- Housing of a two-jaw air gripper: cylinder behind, jaw carrier in front. Datum: centre of the rear face; z forward, x across the jaws, y along their pivots.
- Piston: 25 mm bore, stops on a wall at z 20.
- Cap: 27.9 mm flange, 25.9 mm spigot, z 3.3 to 7.6, behind it a 28 x 1.2 circlip.
- Rod: 15 mm head; press-in bush 10.04 mm, z 23 to 26, then a 13 mm flange; replaceable 8 x 11 x 2 seal behind.
- Jaws: 9.95 mm thick, 5 mm heel radius, on removable 5 x 25 mm pins at x ±17.5, z 32.
- Plate: M5 screws with 8.5 mm heads at x ±9.2, y ±17.7; 3 mm dowels at y ±20.
- Side -x: two M5 air fittings; two 4 mm magnetic switches, sensing at z 9.6 and 22.7.
- Sensor probe, if fitted: 4 mm round, through the upper (+y) cheek at x 0, z 32, held by an M2.5 screw from the front.
- 8 bar; 500 N on a pivot.
- Under 60 mm across and 150 g.
- 800 a year.

The mass limit rules out steel, so this is 6061-T6 bar. Turning the outside and all bores in one chucking keeps piston and bush in line; clevis, ports and switch slots are milled and drilled afterwards. Hard anodising gives the soft metal a running face, honed in the bore.

The screw heads reach out to a 48.5 mm circle, so the body is 50 mm round. The clevis is 26.5 mm over its flats, which leaves the heads 0.24 mm. Its slot is 10 mm wide with the floor at z 26, 1 mm below the jaws' heels, and leaves two cheeks of 8.25 mm. Scallops of 15.5 mm clear the rod's head.

Each pivot hole ends on a step, so the pin can't fall through, with a 3 mm hole for a drift. An M2.5 thread from the front locks it. The rod seal's groove is open toward the bore except for a 0.8 mm lip, so the seal can be hooked out past it.

The part in build123d (millimetres):

```python
"""Body."""

import math
from build123d import *

EDGE = 0.3  # broken edges and small lead-ins
CHAMFER = 0.5
DRILL_POINT = 140
TAP_DRILL = {2.5: 2.05, 3: 2.5, 4: 3.3, 5: 4.2}
BODY_D = 50
BODY_L = 40
SHOULDER_Z = 24
FLATS = 26.5
SLOT_W = 10  # within 0.02 after anodising
SLOT_Z = 26
SCALLOP_D = 15.5
PIVOT_X = 17.5
PIVOT_Z = 32
PIVOT_D = 5  # H7
PIN_L = 25  # the pin stands on a step in the lower cheek, flush with the upper flat
PIVOT_DRILL_D, PIVOT_REAM_L = 4.8, PIN_L - 0.5  # the reamer stops short of the step
DRIFT_D = 3  # a drift pushes the pin out through here
LOCK_Y = 10  # the three threads in the front of the upper cheek
LOCK_THREAD = 2.5  # M2.5
PROBE_D = 4
MOUNT_D = 5.5  # ISO 273 clearance for M5, tightened to 3 N m
MOUNT_CIRCLE = 40
MOUNT_ANGLE = 27.5  # to each side of y
DOWEL_D, DOWEL_DEPTH = 3, 5  # H7 for ISO 8734 dowels in the rear face
BORE_D = 25  # H7, honed to Ra 0.4 after anodising
STROKE = 4.5
WALL_Z = 20  # inside of the front wall
CAP_SEAT_D, CAP_BORE_D = 28, 26  # for the flange and the O-ring of the cap; the piston's O-ring passes both untouched
CAP_LEAD_L, CAP_LEAD_W = 0.7, 0.35  # lead-in for the cap's O-ring
BORE_LEAD_L = 1.2  # lead-in for the piston's rings
CLIP_GROOVE_D, CLIP_GROOVE_W, CLIP_Z = 29.4, 1.3, 2.1  # DIN 472 for a 28 bore
BUSH_D = 10
ROD_SEAL_D = 11
ROD_SEAL_ROOM = 2.2
SEAL_LIP_L = 0.8  # half-open groove: the seal snaps in and is hooked out over this lip, with the bush in place
BUSH_Z = WALL_Z + SEAL_LIP_L + ROD_SEAL_ROOM
PORT_THREAD, PORT_THREAD_L, PORT_DRILL_L = 5, 5.5, 8  # M5 x 0.8 port, ISO 16030
PORT_Z = (7.5, 19.4)  # opening, closing; no O-ring rubs over either airway
PORT_FACE_D, PORT_FACE_X = 10, -24.3
AIRWAY_D = 1
TRACK_D, TRACK_L, TRACK_MOUTH, MOUTH_L = 4.2, 26.5, 3, 27  # C-slot for 4 mm round switches
TRACK_X, TRACK_Y = -15.5, 9
CHANNEL_W, CHANNEL_L, CHANNEL_X = 5, 27.5, -18  # lays the slot open to eye and hand
WINDOW_L = 15  # without lips, so that a switch drops in from the side of the mounted gripper
LAND_W = 0.8
STOP_H = 0.3
GUIDE_GROOVE_W = 2.5
RING_GROOVE_W = 2.4
GUIDE_GROOVE_Z = STOP_H + LAND_W
RING_GROOVE_Z = GUIDE_GROOVE_Z + GUIDE_GROOVE_W + LAND_W
PISTON_L = RING_GROOVE_Z + RING_GROOVE_W + LAND_W + STOP_H
CAP_FLANGE_T, CAP_END_PLAY = 1, 0.15  # the play lets the circlip snap in
CLIP_T = 1.2
CAP_Z = CLIP_Z + CLIP_T  # air and piston both press the cap back onto the circlip
CAP_SEAT_Z = CAP_Z + CAP_FLANGE_T + CAP_END_PLAY
CLOSED_Z = WALL_Z - STROKE - PISTON_L  # the piston's rear face on the cap
BORE_Z = CLOSED_Z + GUIDE_GROOVE_Z  # the lead-in ends here
MOUNT_HOLES = [(sx * MOUNT_CIRCLE / 2 * math.sin(math.radians(MOUNT_ANGLE)), sy * MOUNT_CIRCLE / 2 * math.cos(math.radians(MOUNT_ANGLE)))
               for sx, sy in ((1, 1), (-1, 1), (-1, -1), (1, -1))]
DOWEL_HOLES = [(0, side * MOUNT_CIRCLE / 2) for side in (1, -1)]
LOCK_HOLES = [(x, LOCK_Y) for x in (-PIVOT_X, 0, PIVOT_X)]
TRACKS = [(TRACK_X, side * TRACK_Y) for side in (-1, 1)]
WINDOW_Z = [CHANNEL_L - WINDOW_L / 2, (WINDOW_L - CHANNEL_W) / 2]  # centres; each at the end of its slot that the switch doesn't use
UP = (Align.CENTER, Align.CENTER, Align.MIN)
DOWN = (Align.CENTER, Align.CENTER, Align.MAX)


def rim(piece, diameter, z):
    """The edges round the z axis of that diameter, at that height."""
    circles = piece.edges().filter_by(GeomType.CIRCLE)
    return circles.filter_by(lambda e: abs(e.radius - diameter / 2) < 1e-3 and (e.arc_center - Vector(0, 0, z)).length < 1e-3)


def point_length(diameter):
    """The cone that a drill leaves at the end of its hole."""
    return diameter / 2 / math.tan(math.radians(DRILL_POINT / 2))


with BuildPart() as body:
    Cylinder(BODY_D / 2, BODY_L, align=UP)
    chamfer(rim(body, BODY_D, 0), EDGE)

    # Clevis: two flats, the slot for the jaws and the scallops for the head
    with BuildSketch(Plane.XY.offset(SHOULDER_Z)):
        Circle(BODY_D)
        Rectangle(2 * BODY_D, FLATS, mode=Mode.SUBTRACT)
    extrude(amount=BODY_L - SHOULDER_Z, mode=Mode.SUBTRACT)
    with Locations((0, 0, SLOT_Z)):
        Box(2 * BODY_D, SLOT_W, BODY_L - SLOT_Z, align=UP, mode=Mode.SUBTRACT)
    chamfer(body.faces().group_by(Axis.Z)[-1].edges(), CHAMFER)
    with Locations((0, 0, SLOT_Z)):
        Cylinder(SCALLOP_D / 2, BODY_L - SLOT_Z, align=UP, mode=Mode.SUBTRACT)

    # Cylinder, bored from the rear in steps
    for diameter, depth in ((CAP_SEAT_D, CAP_SEAT_Z), (CAP_BORE_D, BORE_Z - BORE_LEAD_L), (BORE_D, WALL_Z), (BUSH_D, SLOT_Z)):
        Cylinder(diameter / 2, depth, align=UP, mode=Mode.SUBTRACT)
    chamfer(rim(body, CAP_SEAT_D, 0) + rim(body, BUSH_D, WALL_Z) + rim(body, BUSH_D, SLOT_Z), EDGE)
    with Locations((0, 0, CAP_SEAT_Z)):
        Cone(CAP_BORE_D / 2 + CAP_LEAD_W, CAP_BORE_D / 2, CAP_LEAD_L, align=UP, mode=Mode.SUBTRACT)
    with Locations((0, 0, BORE_Z)):
        Cone(CAP_BORE_D / 2, BORE_D / 2, BORE_LEAD_L, align=DOWN, mode=Mode.SUBTRACT)
    with Locations((0, 0, CLIP_Z)):
        Cylinder(CLIP_GROOVE_D / 2, CLIP_GROOVE_W, align=UP, mode=Mode.SUBTRACT)
    with Locations((0, 0, BUSH_Z)):
        Cylinder(ROD_SEAL_D / 2, ROD_SEAL_ROOM, align=DOWN, mode=Mode.SUBTRACT)

    # Stepped pivot holes through both cheeks, and the sensor seat in the upper one
    with Locations(*[Plane((x, FLATS / 2, PIVOT_Z), z_dir=(0, 1, 0)) for x in (-PIVOT_X, PIVOT_X)]):
        CounterSinkHole(PIVOT_D / 2, PIVOT_D / 2 + CHAMFER, PIVOT_REAM_L, 90)
        CounterBoreHole(DRIFT_D / 2, PIVOT_DRILL_D / 2, PIN_L, FLATS)
    with Locations(Plane((0, FLATS / 2, PIVOT_Z), z_dir=(0, 1, 0))):
        Hole(PROBE_D / 2, FLATS / 2)
    with BuildSketch(Plane.XY.offset(BODY_L)):
        with Locations(*LOCK_HOLES):
            Circle(LOCK_THREAD / 2)
    extrude(amount=PIVOT_Z - BODY_L, mode=Mode.SUBTRACT)

    # Mounting holes
    with BuildSketch():
        with Locations(*MOUNT_HOLES):
            Circle(MOUNT_D / 2)
    extrude(amount=SHOULDER_Z, mode=Mode.SUBTRACT)
    with Locations(*[Plane((x, y, 0), z_dir=(0, 0, -1)) for x, y in DOWEL_HOLES]):
        CounterSinkHole(DOWEL_D / 2, DOWEL_D / 2 + EDGE, DOWEL_DEPTH, 90)

    # Switch slots, each in a channel and with a window
    with Locations(*[Plane((x, y, TRACK_L), x_dir=(-1, 0, 0), z_dir=(0, 0, 1)) for x, y in TRACKS]):
        Cylinder(TRACK_D / 2, TRACK_L, align=DOWN, mode=Mode.SUBTRACT)
        Cone(TRACK_D / 2, 0, point_length(TRACK_D), align=UP, mode=Mode.SUBTRACT)
    for floor, length, width in ((TRACK_X, MOUTH_L, TRACK_MOUTH), (CHANNEL_X, CHANNEL_L, CHANNEL_W)):
        with BuildSketch(Plane.YZ.offset(floor)):
            with Locations(*[(y, 0) for _, y in TRACKS]):
                SlotOverall(2 * length, width, rotation=90)
        extrude(amount=-BODY_D / 2, mode=Mode.SUBTRACT)
    with BuildSketch(Plane.YZ.offset(TRACK_X)):
        with Locations(*[(y, z) for (_, y), z in zip(TRACKS, WINDOW_Z)]):
            SlotOverall(WINDOW_L, CHANNEL_W, rotation=90)
    extrude(amount=-BODY_D / 2, mode=Mode.SUBTRACT)

    # Air ports
    with Locations(*[Plane((PORT_FACE_X, 0, z), z_dir=(-1, 0, 0)) for z in PORT_Z]):
        Cylinder(PORT_FACE_D / 2, PORT_FACE_D, align=UP, mode=Mode.SUBTRACT)
        CounterSinkHole(PORT_THREAD / 2, PORT_THREAD / 2 + EDGE, PORT_THREAD_L, 90)
        Hole(TAP_DRILL[PORT_THREAD] / 2, PORT_DRILL_L)
        Hole(AIRWAY_D / 2, -PORT_FACE_X - BUSH_D)

result = body.part
```
